The tail of a covered linear axis needs an end plate that holds the cover and stops the carriage; 600 are built a year. Heights are from the base's underside, widths from its centre line. The base's end has M5 threads at ±41, heights 14 and 38 mm. Its bottom nut slots, 11 mm wide at ±50 and up to height 10, must stay open. So must its side slots, whose room runs from 59.5 to 62.7 mm and takes nuts 2.4 mm thick. The cover rests at height 86.5 on M3 screws at ±32, and its lips, from ±51 to ±59, hang to 82.4. Two bumpers with M4 x 6 studs at ±25, height 75, push outward with 4.2 kN together.

The bumpers push well above the base, so bending settles the thickness. About the upper M5 screws the moment is 4,200 × 37 = 155 N m. A 12 mm plate, with 101 mm of its width left beside the counterbores, then sees 155,000 / (101 × 12² / 6) = 64 MPa, an easy load for 6061-T6.

I mill the outline from plate and anodise it. It is 120 mm wide, which leaves 2.7 mm of each side slot open for the nuts. The lower corners are cut away beyond ±42 up to height 11.5, so nuts slide into the bottom slots. The upper corners are cut beyond ±50 down to height 82 and clear the cover's lips.

The M5 heads sink into 5.5 mm counterbores. The bumpers' M4 threads are 7.2 mm deep, enough for the whole stud, and don't break through. The cover's M3 threads go 7 mm into the top edge.

The part in FreeCAD (millimetres):

```python
"""Screw tail plate."""

import FreeCAD as App
import Part
from FreeCAD import Vector

PITCH = {3: 0.5, 4: 0.7, 5: 0.8, 6: 1, 8: 1.25}
CLEAR = {3: 3.4, 4: 4.5, 5: 5.5, 6: 6.6}
SINK_D, SINK = 9.5, 5.5  # counterbore for M5
SEAT_Z = 42
PORT_Y = 41
PORT_ZS = (14, 38)
BLOCK_H = 28
TABLE_Z = SEAT_Z + BLOCK_H
FIELD_T = 10
PLATE_T, PLATE_W, PLATE_BOTTOM, PLATE_TOP = 12, 120, 2.5, 86.5
FOOT_NOTCH_Y, FOOT_NOTCH_Z, TOP_NOTCH_Y, TOP_NOTCH_Z = 42, 11.5, 50, 82
FOOT_NOTCH_R = 3.5
COVER_SCREW_Y, COVER_SCREW_DEEP = 32, 7
BUMPER_DEEP = 7.2
SCREW_BUMPER_Y, SCREW_BUMPER_Z = 25, TABLE_Z + FIELD_T / 2  # where the bumpers meet the carriage
SIDES = (-1, 1)
DOWN = Vector(0, 0, -1)
FORWARD = Vector(1, 0, 0)
BACK = Vector(-1, 0, 0)
PORTS = [(s * PORT_Y, z) for z in PORT_ZS for s in SIDES]


def both_sides(half):
    """A whole outline from its half on the positive side."""
    return half + [(-p[0], *p[1:]) for p in reversed(half)]


def extruded_outline(points, thickness):
    """The plate behind x = 0 within points (y, z) or (y, z, corner radius)."""
    corners = [Vector(-thickness, p[0], p[1]) for p in points]
    face = Part.Face(Part.makePolygon(corners + corners[:1]))
    solid = face.extrude(Vector(thickness, 0, 0))
    for radius in sorted({p[2] for p in points if len(p) > 2}):
        middles = [Vector(-thickness / 2, p[0], p[1]) for p in points if p[2:] == (radius,)]
        edges = [e for e in solid.Edges if any(e.CenterOfMass.distanceToPoint(m) < 1e-4 for m in middles)]
        solid = solid.makeFillet(radius, edges)
    return solid


def holes(part, points, way, *steps):
    """Cuts holes that enter the part at points and run along way; each step is (diameter, depth)."""
    for p in points:
        for d, depth in steps:
            part = part.cut(Part.makeCylinder(d / 2, depth, Vector(*p), way))
    return part


def tapped(d, depth):
    """The steps of a blind tapped hole: the thread, and the core hole under it."""
    pitch = PITCH[d]
    return (d, depth), (round(d - pitch, 2), round(depth + 2.5 * pitch, 1))


def plate_outline():
    return both_sides([(FOOT_NOTCH_Y, PLATE_BOTTOM, 1.5), (FOOT_NOTCH_Y, FOOT_NOTCH_Z, FOOT_NOTCH_R), (PLATE_W / 2, FOOT_NOTCH_Z, 1.5),
                       (PLATE_W / 2, TOP_NOTCH_Z, 1), (TOP_NOTCH_Y, TOP_NOTCH_Z), (TOP_NOTCH_Y, PLATE_TOP, 0.8)])


def end_plate():
    """The plate without its bumper threads; the inner face lies on x = 0."""
    plate = extruded_outline(plate_outline(), PLATE_T)
    plate = holes(plate, [(-PLATE_T, y, z) for y, z in PORTS], FORWARD, (CLEAR[5], PLATE_T), (SINK_D, SINK))
    plate = holes(plate, [(-PLATE_T / 2, s * COVER_SCREW_Y, PLATE_TOP) for s in SIDES], DOWN, *tapped(3, COVER_SCREW_DEEP))
    return plate


plate = end_plate()
plate = holes(plate, [(0, s * SCREW_BUMPER_Y, SCREW_BUMPER_Z) for s in SIDES], BACK, *tapped(4, BUMPER_DEEP))

result = plate
Part.show(result)
```
